This housing closes the back of a servo motor, carries the rear bearing and encloses the encoder. Datum: front seam and shaft axis; z rearward, y toward the connectors; mm.

- Front: socket Ø128 x 8; M5 threads at (±42, 57.5), (±57.5, −42); Ø4 dowel at (31, 63.5).
- Sliding bearing 52 x 15, z −11.5 to 3.5, with 2.4 behind it for a 100 N wave spring; 450 N radial. Its ring must not creep.
- Shaft Ø20 to z 14.5.
- Cover at z 42: spigot Ø128 x 7, M5 screws at (±42, −57.5), (±57.5, 42); it sticks on its O-ring.
- Connector at x −22, z 19.5: M3 on a 22.6 square, Ø17 window.
- Encoder arm: M3 at x ±36, z 13.
- Sensor tube Ø9.5 at (0, 54).
- Stay within a 144 square; clear Ø16 screw heads at (±58.3, ±58.3).
- IP65; 5,000 a year; pressure die casting suits thin walls only.

The M5 screws run lengthwise through corner ridges, which are too thick for the shop's pressure die casting. The piece is therefore poured in A356 in a gravity die, with 0.75° of draft outside and 1 mm of stock on machined faces.

A 5 mm floor with six ribs carries the bearing hub. The hub is 62 across, which leaves 5 mm round the seat. The seat is bored to 52.015 so that the outer ring slides, and a groove in it takes an O-ring that stops creep. Seat and front spigot both open forwards, so one chucking can cut them true to each other.

The spigot is 127.95 across, with a groove 1.5 deep for a 2 mm O-ring. Two notches of 6 x 2 in the rear face let a screwdriver lever the cover off. A boss inside the encoder's room keeps two of the connector's M3 holes blind, so water can't follow the threads. The corners are notched to 48.5 from the middle planes and to a radius of 72.5, which leaves at least 1.8 mm beside the screw heads.

The part in build123d (millimetres):

```python
"""Rear housing."""

import math
from build123d import *

FRAME = 140
BOLT_CIRCLE = 165
CROWN, CROWN_R = 69.9, 150
FLAT_W, FLAT_FALL = 72, 34  # width of the flat, and the angle at which its edges fall away
NOTCH, LAND_R, RIDGE_R, ROOT_R = 48.5, 72.5, 4, 1.5
PAD, PAD_FROM, PAD_RAMP, PAD_RISE = 69, 16, 18, 8  # the two flat pads of the rear housing
REAR_Z = 216.5
COVER_Z = 258.5
REAR_L = COVER_Z - REAR_Z
STOCK = 1  # on faces that are machined
LONG_DRAFT = 0.75
CORE_DRAFT = 2.5
WALL, RIB_T, CAST_R = 4, 3.5, 1.5
REAR_HUB_R, REAR_HUB_FROM, REAR_HUB_TO, REAR_RIBS, REAR_RIB_H, REAR_ROOT_R = 31, -13, 9.5, 6, 6, 2
JOINT_D = 128
SPIGOT_PLAY = 0.05
SPIGOT_L = 7
SPIGOT_BORE = 119
SEAL_GROOVE_DEPTH = 1.5
SEAL_GROOVE_W = 2.65
SEAL_GROOVE_AT = 2.2
HOUSING_BORE, SOCKET_L = 124, 8  # the diameter to which the socket's shoulder is turned, just inside the cast wall, and the depth of a spigot's socket
PRY_ANGLES, PRY_W, PRY_DEPTH, PRY_FROM = (45, 225), 6, 2, 67  # two notches outside the seal, where a screwdriver levers the cover off
SCREW_NEAR, SCREW_FAR = 42, 57.5
SCREW_HOLE, SCREW_SINK_D, SCREW_SINK = 5.5, 9.5, 5.5
COVER_THREAD = 11
FLANGE_SCREWS = [(i * a, j * b) for a, b in ((SCREW_NEAR, SCREW_FAR), (SCREW_FAR, SCREW_NEAR)) for i in (-1, 1) for j in (-1, 1)]
REAR_SCREWS = [(i * a, b) for a, b in ((SCREW_NEAR, SCREW_FAR), (SCREW_FAR, -SCREW_NEAR)) for i in (-1, 1)]
COVER_SCREWS = [at for at in FLANGE_SCREWS if at not in REAR_SCREWS]
REAR_DOWEL = (31, 63.5)
DOWEL_D = 4
DOWEL_HOLE = 7
DOWEL_PLAY = 0.1
PITCH = {2.5: 0.45, 3: 0.5, 4: 0.7, 5: 0.8, 8: 1.25}
REAR_BEARING, REAR_BEARING_Z = (25, 52, 15, 33.6, 7.9, 9), 205  # 6205
BORE_OVER = 0.015
REAR_LIP_D = 24
WAVE_ROOM = 2.4
CREEP_GROOVE_DEPTH = 1.2
CREEP_GROOVE_W = 2
CREEP_Z = 208.5
TEETH = 12
SLOT_ANGLES = [k * 360 / TEETH for k in range(TEETH)]
SENSOR_ANGLES = SLOT_ANGLES[1:6:2]
TOWER_ANGLE = SENSOR_ANGLES[1]
TOWER_R = 54
TOWER_HOLE = 10.5
POST_AT, POST_D, POST_TOP, POST_THREAD = 36, 8, 13, 6.5
FEEDBACK_AT = (-22, 236)
BASE_HOLES = 22.6
WINDOW_D, WINDOW_DEPTH, BASE_THREAD = 17, 17, 5.4
SPOT_W, SPOT_R, SPOT_DEPTH = 30, 4.5, 1.2  # levels the cast face under a base
BOSS_AT, BOSS_D, BOSS_TOP = (FEEDBACK_AT[0] + BASE_HOLES / 2, 62.5), 8, 33.5  # keeps two of its screw holes blind
LOW = (Align.CENTER, Align.CENTER, Align.MIN)


def polar(radius, angle):
    return radius * math.cos(math.radians(angle)), radius * math.sin(math.radians(angle))


def half_section(points):
    """The closed outline (radius, z) of a round piece."""
    with BuildSketch(Plane.XZ) as sketch:
        with BuildLine():
            Polyline(*points, close=True)
        make_face()
    return sketch.sketch


def annulus(inner, outer, z0, z1):
    return half_section([(inner, z0), (outer, z0), (outer, z1), (inner, z1)])


def facing_front(z):
    """A sketch plane at z that looks toward the shaft end, with y kept."""
    return Plane((0, 0, z), (-1, 0, 0), (0, 0, -1))


def on_flat(x, z, sunk=0.0):
    """A plane on the connector face, its x toward the shaft end."""
    return Plane((x, FRAME / 2 - sunk, z), (0, 0, -1), (0, 1, 0))


def drilled(thread, length):
    """How deep the core hole goes under a thread of this length."""
    return length + 1.6 * PITCH[thread]


def tapped_hole(thread, length):
    """A blind thread, from z = 0 down, with its core hole and the drill's point."""
    core, depth = (thread - PITCH[thread]) / 2, drilled(thread, length)
    with BuildPart() as hole:
        revolve(half_section([(0, 0), (thread / 2, 0), (thread / 2, -length), (core, -length), (core, -depth), (0, -depth - core * math.tan(math.radians(20)))]), Axis.Z)
    return hole.part


def body_section(pads=False):
    half, fall = FRAME / 2, math.tan(math.radians(FLAT_FALL)) * (FRAME - FLAT_W) / 2
    with BuildSketch() as section:
        Circle(LAND_R)
        Rectangle(2 * NOTCH, FRAME)
        Rectangle(FRAME, 2 * NOTCH)
        for centre in ((CROWN - CROWN_R, 0), (CROWN_R - CROWN, 0), (0, CROWN_R - CROWN)):
            with Locations(centre):
                Circle(CROWN_R, mode=Mode.INTERSECT)
        Polygon((-half, -half), (half, -half), (half, half - fall), (FLAT_W / 2, half), (-FLAT_W / 2, half), (-half, half - fall), align=None, mode=Mode.INTERSECT)
        if pads:
            with Locations((0, -(NOTCH + PAD_FROM) / 2)):
                Rectangle(2 * PAD, NOTCH - PAD_FROM)
        on_notch = [v for v in section.vertices() if abs(min(abs(v.X), abs(v.Y)) - NOTCH) < 0.01]
        fillet([v for v in on_notch if math.hypot(v.X, v.Y) > LAND_R + 1], RIDGE_R)
        fillet([v for v in section.vertices() if abs(math.hypot(v.X, v.Y) - LAND_R) < 0.01], ROOT_R)
    return section.sketch


def spigot_profile(seam, way, d):
    """The turned outside of a spigot that stands on the face at z = seam, from its tip to the rim."""
    r = (d - SPIGOT_PLAY) / 2
    return [(radius, seam + way * s) for radius, s in ((SPIGOT_BORE / 2 - 1, SPIGOT_L), (r - 0.5, SPIGOT_L), (r, SPIGOT_L - 1), (r, 0), (BOLT_CIRCLE / 2 + 3, 0))]


def seal_groove(seam, way):
    return sorted(seam + way * s for s in (SEAL_GROOVE_AT, SEAL_GROOVE_AT + SEAL_GROOVE_W))


def socket_profile(face, way, d, bore):
    """The bore that takes a spigot, from its lead-in to its shoulder."""
    return [(radius, face + way * s) for radius, s in ((d / 2 + 0.6, 0), (d / 2, 1.5), (d / 2, SOCKET_L), (bore / 2, SOCKET_L))]


def beyond(profile, z):
    """What a turning tool clears between a profile and the plane at z."""
    return half_section([*profile, (profile[-1][0], z), (profile[0][0], z)])


def within(profile):
    """What a boring tool clears inside a profile."""
    return half_section([*profile, (0, profile[-1][1]), (0, profile[0][1])])


def cast_spigot(seam, way, d):
    lean = SPIGOT_L * math.tan(math.radians(CORE_DRAFT))
    tip = seam + way * (SPIGOT_L + STOCK)
    return half_section([(SPIGOT_BORE / 2, seam), (d / 2 + STOCK + lean, seam), (d / 2 + STOCK, tip), (SPIGOT_BORE / 2 + lean, tip)])


def connector_holes():
    """The window and the four threads under a connector's base."""
    with BuildPart() as holes:
        Cylinder(WINDOW_D / 2, WINDOW_DEPTH, align=(Align.CENTER, Align.CENTER, Align.MAX))
        with GridLocations(BASE_HOLES, BASE_HOLES, 2, 2):
            add(tapped_hole(3, BASE_THREAD))
    return holes.part


REAR_SEAT_R, REAR_SEAT_END = (REAR_BEARING[1] + BORE_OVER) / 2, REAR_BEARING_Z + REAR_BEARING[2] + WAVE_ROOM - REAR_Z
REAR_BORE_PROFILE = [(REAR_SEAT_R + 0.8, REAR_HUB_FROM), (REAR_SEAT_R, REAR_HUB_FROM + 0.8), (REAR_SEAT_R, REAR_SEAT_END), (REAR_LIP_D / 2, REAR_SEAT_END), (REAR_LIP_D / 2, REAR_HUB_TO + 1)]
COVER_SOCKET_PROFILE = socket_profile(REAR_L, -1, JOINT_D, HOUSING_BORE)
POSTS = [(-POST_AT, 0), (POST_AT, 0)]
CREEP_GROOVE = (REAR_SEAT_R + CREEP_GROOVE_DEPTH, CREEP_Z - REAR_Z - CREEP_GROOVE_W / 2, CREEP_Z - REAR_Z + CREEP_GROOVE_W / 2)  # radius, from, to
TOWER_AT = polar(TOWER_R, TOWER_ANGLE)


def rear_housing_casting():
    back, room = REAR_L + STOCK, JOINT_D / 2 - STOCK
    with BuildPart() as casting:
        extrude(facing_front(back) * body_section(pads=True), back + STOCK, taper=LONG_DRAFT)
        # the pads run out in a ramp toward the stator housing
        with BuildSketch(Plane.XZ):
            Polygon((PAD - PAD_RISE, -STOCK), (PAD + 1, -STOCK), (PAD + 1, PAD_RAMP), align=None)
            mirror(about=Plane.YZ)
        extrude(amount=FRAME / 2, mode=Mode.SUBTRACT)
        extrude(facing_front(back) * body_section(), back + STOCK, taper=LONG_DRAFT)
        # the encoder's room, with the back of the bearing hub and the posts of the torque arm
        with BuildSketch(Plane.XZ) as chamber:
            Polygon((0, back), (0, REAR_HUB_TO), (REAR_HUB_R - 1, REAR_HUB_TO), (REAR_HUB_R, WALL), (room - 1.2, WALL), (room, back), align=None)
            fillet([v for v in chamber.vertices() if v.X > 0 and v.Y < back - 1], CAST_R)
        revolve(axis=Axis.Z, mode=Mode.SUBTRACT)
        with BuildSketch(Plane.XY.offset(WALL)), Locations(*POSTS):
            Circle(POST_D / 2 + 0.4)
        extrude(amount=POST_TOP + STOCK - WALL, taper=CORE_DRAFT)
        with Locations((*BOSS_AT, WALL)):
            Cone(BOSS_D / 2, BOSS_D / 2 - 0.8, BOSS_TOP - WALL, align=LOW)
        # the stator's side: spigot, bearing hub and ribs
        revolve(cast_spigot(0, -1, JOINT_D), Axis.Z)
        revolve(half_section([(0, 0), (REAR_HUB_R + 0.6, 0), (REAR_HUB_R, REAR_HUB_FROM - STOCK), (0, REAR_HUB_FROM - STOCK)]), Axis.Z)
        with BuildSketch(facing_front(0)), PolarLocations((REAR_HUB_R + SPIGOT_BORE / 2) / 2, REAR_RIBS):
            Rectangle(SPIGOT_BORE / 2 - REAR_HUB_R + 3, RIB_T)
        extrude(amount=REAR_RIB_H, taper=CORE_DRAFT)
        roots = casting.edges().filter_by_position(Axis.Z, -STOCK - 0.01, -STOCK + 0.01)
        fillet([edge for edge in roots if math.hypot((edge @ 0.5).X, (edge @ 0.5).Y) < SPIGOT_BORE / 2 + 0.5], REAR_ROOT_R)
    return casting.part


with BuildPart() as housing:
    add(rear_housing_casting())
    revolve(beyond(spigot_profile(0, -1, JOINT_D), 2 * REAR_HUB_FROM), Axis.Z, mode=Mode.SUBTRACT)
    revolve(annulus(JOINT_D / 2 - SEAL_GROOVE_DEPTH, FRAME, *seal_groove(0, -1)), Axis.Z, mode=Mode.SUBTRACT)
    revolve(annulus(0, REAR_HUB_R + 1, 2 * REAR_HUB_FROM, REAR_HUB_FROM), Axis.Z, mode=Mode.SUBTRACT)
    revolve(within(REAR_BORE_PROFILE), Axis.Z, mode=Mode.SUBTRACT)
    revolve(annulus(0, *CREEP_GROOVE), Axis.Z, mode=Mode.SUBTRACT)
    revolve(annulus(0, FRAME, REAR_L, REAR_L + 1), Axis.Z, mode=Mode.SUBTRACT)
    revolve(within(COVER_SOCKET_PROFILE), Axis.Z, mode=Mode.SUBTRACT)
    with Locations(Plane.XY.offset(REAR_L)):
        with Locations(*REAR_SCREWS):
            CounterBoreHole(SCREW_HOLE / 2, SCREW_SINK_D / 2, SCREW_SINK)
        with Locations(*COVER_SCREWS):
            add(tapped_hole(5, COVER_THREAD), mode=Mode.SUBTRACT)
    with Locations(Plane.XY.offset(POST_TOP)), Locations(*POSTS):
        Cylinder(POST_D, 1, align=LOW, mode=Mode.SUBTRACT)
        add(tapped_hole(3, POST_THREAD), mode=Mode.SUBTRACT)
    with BuildSketch(Plane.XY.offset(REAR_L)), PolarLocations(PRY_FROM + 2 * PRY_W, len(PRY_ANGLES), PRY_ANGLES[0]):
        SlotOverall(4 * PRY_W, PRY_W)
    extrude(amount=-PRY_DEPTH, mode=Mode.SUBTRACT)
    with Locations((*REAR_DOWEL, 0)):
        Cylinder((DOWEL_D + DOWEL_PLAY) / 2, DOWEL_HOLE, align=LOW, mode=Mode.SUBTRACT)
    with Locations(TOWER_AT):
        Hole(TOWER_HOLE / 2)
    with BuildSketch(on_flat(FEEDBACK_AT[0], FEEDBACK_AT[1] - REAR_Z, SPOT_DEPTH)):
        RectangleRounded(SPOT_W, SPOT_W, SPOT_R)
    extrude(amount=2 * SPOT_DEPTH, mode=Mode.SUBTRACT)
    with Locations(on_flat(FEEDBACK_AT[0], FEEDBACK_AT[1] - REAR_Z, SPOT_DEPTH)):
        add(connector_holes(), mode=Mode.SUBTRACT)

result = housing.part
```
